Six pins raise a wafer off a turning chuck, and this part carries them. It rises 6 mm and comes back.

Heights are from the base plate's upper face with the lift down; plan positions are from the chuck's axis.

- Chuck: 34 mm across. The part passes round it.
- Pins: M2.5 stems 5.9 mm long, on a 50 mm circle, shoulders at height 6.5.
- Guide rods: two, 5 mm thick, at (0, ±25), upper ends at height 0.5, tapped M3. They run in ball bushings whose spacing varies slightly, and must not bind.
- Lifting rollers: 3.5 mm across, axes at height 3.5, pushing up between 29.4 and 32.4 mm from the axis at both ends of the y axis. The fork that holds them is 65 mm wide inside.
- The transfer arm's blade passes just above the part, so only the pins may stand up.

Springs draw it down with 4 N or more; a jam puts 133 N on it. Clean room, 300 a year.

The rods' ends and the pins' shoulders lie 6 mm apart, which sets the thickness. The bore is 36 mm, 1 mm clear of the chuck all round, and the outside is 64 mm, 0.5 mm clear of the fork.

Below a 1.25 mm rim the outside steps in to 58.4 mm. The rollers run under that rim, at height 5.25, and lift the ring there. The part is turned from 6061 tube and hard anodised against their wear.

Six M2.5 threads stand 60° apart, turned so that each rod falls midway between two pins.

Two rods fixed tightly in two bushings would bind if the spacings differed. One rod is centred by a countersunk M3 screw. The other has a 3.4 mm hole, giving 0.2 mm each way, and a 6.5 mm seat for a 5.7 mm head. It finds its place in its bushing before the screw is tightened.

The countersink and the 2 mm deep seat keep both heads out of the blade's way.

The model, in CadQuery:

```python
"""Lift ring, drawn upside down: -z points up, and z = 0 lies at height 3.5. A countersunk screw centres it on one rod. The other rod finds its place in its bushing before its screw is tightened in a wide hole."""

import cadquery as cq

CLEARANCE = {1.6: 1.8, 2: 2.4, 2.5: 2.9, 3: 3.4, 4: 4.5, 8: 8.4}
SUNK_HEAD = 2.24  # ISO 10642, times the thread
DOWEL_D = 2
LIFT_R = 25
LIFT_PINS = 6
RING_D, RING_BORE, RING_T, RING_STEP_R = 64, 36, 6, 29.2
LIFT_PIN_THREAD = 2.5
ROD_SCREW_SEAT = (6.5, 2)
LIFT_RODS = [(0, -LIFT_R), (0, LIFT_R)]
FORK_ROLLER = (DOWEL_D + 0.04, 3.5, 3)

r, half, ledge = RING_D / 2, RING_T / 2, -FORK_ROLLER[1] / 2

ring = (
    cq.Workplane("XZ")
    .polyline([(RING_BORE / 2, -half), (r, -half), (r, ledge), (RING_STEP_R, ledge), (RING_STEP_R, half), (RING_BORE / 2, half)])
    .close()
    .revolve(360, (0, 0, 0), (0, 1, 0))
    .faces("<Z")
    .workplane(origin=(0, 0, -half))
    .polarArray(LIFT_R, 0, 360, LIFT_PINS)
    .hole(LIFT_PIN_THREAD)
    .faces("<Z")
    .workplane(origin=(*LIFT_RODS[0], -half))
    .cskHole(CLEARANCE[3], SUNK_HEAD * 3, 90)
    .faces("<Z")
    .workplane(origin=(*LIFT_RODS[1], -half))
    .cboreHole(CLEARANCE[3], *ROD_SCREW_SEAT)
)

result = ring
```
